Please close the top of the upper arm's link, an aluminium tray with pulley and belt inside, so that belt dust stays off the wafers.

X runs from the main axis to the elbow at 300; heights are from the tray's rim. The tray's outline wraps rounds of radius 74 at x = 0, 68 at 225 and 52 at 300. M2.5 threads in the rim are at (−70, 0), (−12.2, ±68.9), (125, ±66), (145, ±66), (225, ±63) and (236, ±63).

A separate cover closes the elbow end from x = 251.2. Above it stands a Ø94 spacer round the elbow axis. Your lid must lift off for belt service with that spacer in place. Another forearm sweeps across 5.5 mm above the rim.

There is vacuum on both sides, so no pressure acts, and the link needs no stiffness from the lid. Up to 80 °C. 300 a year.

With no pressure and no share in the link's stiffness, a flat plate is enough. It is routed from 5052 sheet, 2.5 thick. Being aluminium like the tray, it grows with it when hot, so the screws are not dragged sideways.

The thickness suits the screws: an M2.5 countersunk head is 1.55 deep, which leaves about 1 mm under it. Flush heads matter here. The forearm passes 3 mm above the lid, and a raised cap head would use up 2.5 of that.

The outline follows the tray, so no ledge stands out. The lid ends straight at x = 251. The spacer reaches back to 300 − 47 = 253, so the lid lifts past it with 2 mm to spare. The elbow's cover starts 0.2 further on, a narrow seam.

Eleven countersunk holes match the rim's threads. The upper edge along the outline has a 0.8 chamfer.

The part in build123d (millimetres):

```python
"""Upper link lid."""

import math
from build123d import *

LINK = 300
CLEAR = {2.5: 2.9, 3: 3.4, 4: 4.5, 5: 5.5, 6: 6.6, 8: 9}
UP = (0, 0, 1)
BELOW = (Align.CENTER, Align.CENTER, Align.MAX)


def polar(radius, angle, x=0, y=0):
    return x + radius * math.cos(math.radians(angle)), y + radius * math.sin(math.radians(angle))


def pairs(*points):
    """Each point and its mirror image in the X axis."""
    return [(x, side * y) for x, y in points for side in (1, -1)]


LID_T = 2.5
LID_EDGE = 0.8
LINK_SHAPE = ((0, 74), (225, 68), (LINK, 52))  # place and radius of the rounds that the outline wraps
SPACER_D = 94
RIB_SCREW = (84, 0)
LINK_RIM = pairs((125, 66), (145, 66), (225, 63), (236, 63))
LID_SEAM = LINK - SPACER_D / 2 - 2
LINK_LID_SCREWS = ([RIB_SCREW, (45, 67), *LINK_RIM], [(-70, 0), *pairs(polar(70, 100)), *LINK_RIM])


def spot(x, y, z, out=UP):
    """A place on a face, its Z axis pointing out of the metal."""
    return Location(Plane((x, y, z), z_dir=out))


def spots(points, z, out=UP):
    return [spot(x, y, z, out) for x, y in points]


def drill(at, diameter, depth):
    with Locations(*at):
        Cylinder(diameter / 2, depth, align=BELOW, mode=Mode.SUBTRACT)


def countersink(at, size, depth, head=2.24):
    drill(at, CLEAR[size], depth)
    with Locations(*at):
        Cone(size / 2, head * size / 2, (head - 1) * size / 2, align=BELOW, mode=Mode.SUBTRACT)


def wrap(wheels, z=0):
    """The face inside a band led anticlockwise round wheels (x, y, radius); a negative radius presses from outside."""
    leave = []
    for (x0, y0, r0), (x1, y1, r1) in zip(wheels, wheels[1:] + wheels[:1]):
        leave.append(math.degrees(math.atan2(y1 - y0, x1 - x0) - math.acos((r0 - r1) / math.hypot(x1 - x0, y1 - y0))))
    edges = []
    for k, (x, y, r) in enumerate(wheels):
        turn = (leave[k] - leave[k - 1]) % 360 - 360 * (r < 0)
        arc = [(*polar(r, leave[k - 1] + turn * part, x, y), z) for part in (0, 0.5, 1)]
        x1, y1, r1 = wheels[(k + 1) % len(wheels)]
        edges += [Edge.make_three_point_arc(*arc), Edge.make_line(arc[2], (*polar(r1, leave[k], x1, y1), z))]
    return Face(Wire(edges))


def outline(rounds, z=0, grow=0):
    """A link's plan: straight flanks between rounds that lie along X."""
    wheels = [(x, 0, r + grow) for x, r in rounds]
    return wrap(wheels + wheels[-2:0:-1], z)


def lid(shape, screws):
    sheet = extrude(outline(shape), LID_T, UP)
    chamfer(sheet.edges().group_by(Axis.Z)[-1], LID_EDGE)
    countersink(spots(screws, LID_T), 2.5, LID_T)


with BuildPart() as part:
    lid(LINK_SHAPE, LINK_LID_SCREWS[1])
    split(bisect_by=Plane.YZ.offset(LID_SEAM), keep=Keep.BOTTOM)

result = part.part
```
